- Surrounds the last impeller of a three-stage pump, lets its water out to the casing, and supports the stages stacked on it.
- Datum: the flat face of the seal plate, z = 0, positive toward the inlet; the shaft is horizontal.
- Seal plate: 122.4 mm across, its outer edge rounded to 4 mm. It has to centre this part.
- Impeller: 90 mm across, z = 16.5 to 21.6 at its rim. It is already on the shaft when this part goes on from the inlet side.
- Next stage: a flat plate resting at z = 25.2, with a rim of 108.5 mm bore that reaches down to z = 21.
- Casing sleeve: 129 mm bore; the water rises round the chamber to the outlet.
- Flow 1.5 m³/h of clean water, up to 80 °C. It must drain and vent with the pump.
- Axial clamping force about 420 N, an estimate still to be tested.
- 20,000 a year.

This is a short ring with a lip at one end and a flange at the other, which a press draws from one blank. I use 1 mm 316 sheet, as it stands in water.

The lip carries the next stage. Its opening is 96 mm, so the chamber drops over the 90 mm impeller with 3 mm to spare all round. The wall is 108 mm outside and fits into the next plate's rim. At the foot, the flange stands on the seal plate, and a sloping skirt meets that plate's rounded edge and centres the chamber.

Eight 12 mm holes let the water out: 417 ml/s through 905 mm² is 0.46 m/s, so little head is lost. They end at z = 20, just clear of the rim above. One faces down and one up, to drain and vent the chamber.

Between the holes, 240 mm of 1 mm wall remains, so 420 N presses it with under 2 MPa. Bending is worse, as the lip and the flange bear 2.5 mm to either side of the wall's middle. Spread round 336 mm, the load is 1.25 N/mm, which bends the sheet to about 19 MPa. That is still only a tenth of the 205 MPa or so at which 316 yields.

The part in OpenSCAD (millimetres):

```openscad
// Last chamber.

$fn = 192;

LENGTH = 305;
HOUSING_Y = 50;
HOUSING_LEN = 132;
FLANGE_Y = HOUSING_Y + HOUSING_LEN;
FLANGE_LEN = 30.5;
SEAL_PLATE_T = 2;
SEAL_PLATE_D = 122.4;
NECK_PLATE_Y = 240.5;
IMPELLER_D = 90;
THIN = 0.8;
CHAMBER_D = 108;
CHAMBER_T = 1;
SKIRT_D = SEAL_PLATE_D + 1;
SKIRT_H = 2.5;
EXITS = 8;
EXIT_D = 12;
BEND_STEPS = 24;

function unit(v) = v / norm(v);
function left(v) = [-v.y, v.x];
function turned(v, angle) = v * cos(angle) + left(v) * sin(angle);

// The line with its corners rounded to that radius, then shifted to its left.
function side(line, radius, shift) =
    let (last = len(line) - 1)
    [
        line[0] + shift * left(unit(line[1] - line[0])),
        for (i = [1 : last - 1])
            let (
                a = unit(line[i] - line[i - 1]),
                b = unit(line[i + 1] - line[i]),
                turn = sign(cross(a, b)),
                angle = acos(a * b),
                centre = line[i] - a * radius * tan(angle / 2) + turn * radius * left(a)
            )
            for (k = [0 : BEND_STEPS])
                centre + (shift - turn * radius) * turned(left(a), turn * angle * k / BEND_STEPS),
        line[last] + shift * left(unit(line[last] - line[last - 1]))
    ];

// The section of sheet bent along its middle line, with inside radius bend.
module strip(thickness, bend, line) {
    radius = bend + thickness / 2;
    one = side(line, radius, thickness / 2);
    other = side(line, radius, -thickness / 2);
    polygon(concat(one, [for (i = [len(other) - 1 : -1 : 0]) other[i]]));
}

// Places a part facing outward at that angle round z.
module radial(angle, radius, z) {
    rotate([0, 0, angle])
        translate([radius, 0, z])
            rotate([0, 90, 0])
                children();
}

LAST_CHAMBER_Y = FLANGE_Y + FLANGE_LEN + SEAL_PLATE_T;
EXIT_Y = NECK_PLATE_Y - 12;

// It stands on the seal plate, and its skirt centres it on the plate's corner.
module last_chamber_form() {
    r = (CHAMBER_D - CHAMBER_T) / 2;
    m = CHAMBER_T / 2;
    knee = SKIRT_D / 2 - SKIRT_H;
    top = NECK_PLATE_Y - THIN - LAST_CHAMBER_Y - m;
    strip(CHAMBER_T, 2, [
        [IMPELLER_D / 2 + 3, top],
        [r, top],
        [r, m],
        [knee, m],
        [knee + SKIRT_H + m, -SKIRT_H]
    ]);
}

module chamber() {
    difference() {
        rotate_extrude()
            intersection() {
                last_chamber_form();
                translate([0, -LENGTH / 2])
                    square([SKIRT_D / 2, LENGTH]);
            }
        for (k = [0 : EXITS - 1])
            radial(k * 360 / EXITS, CHAMBER_D / 2, EXIT_Y - LAST_CHAMBER_Y)
                cylinder(h = 6, d = EXIT_D, center = true);
    }
}

chamber();
```
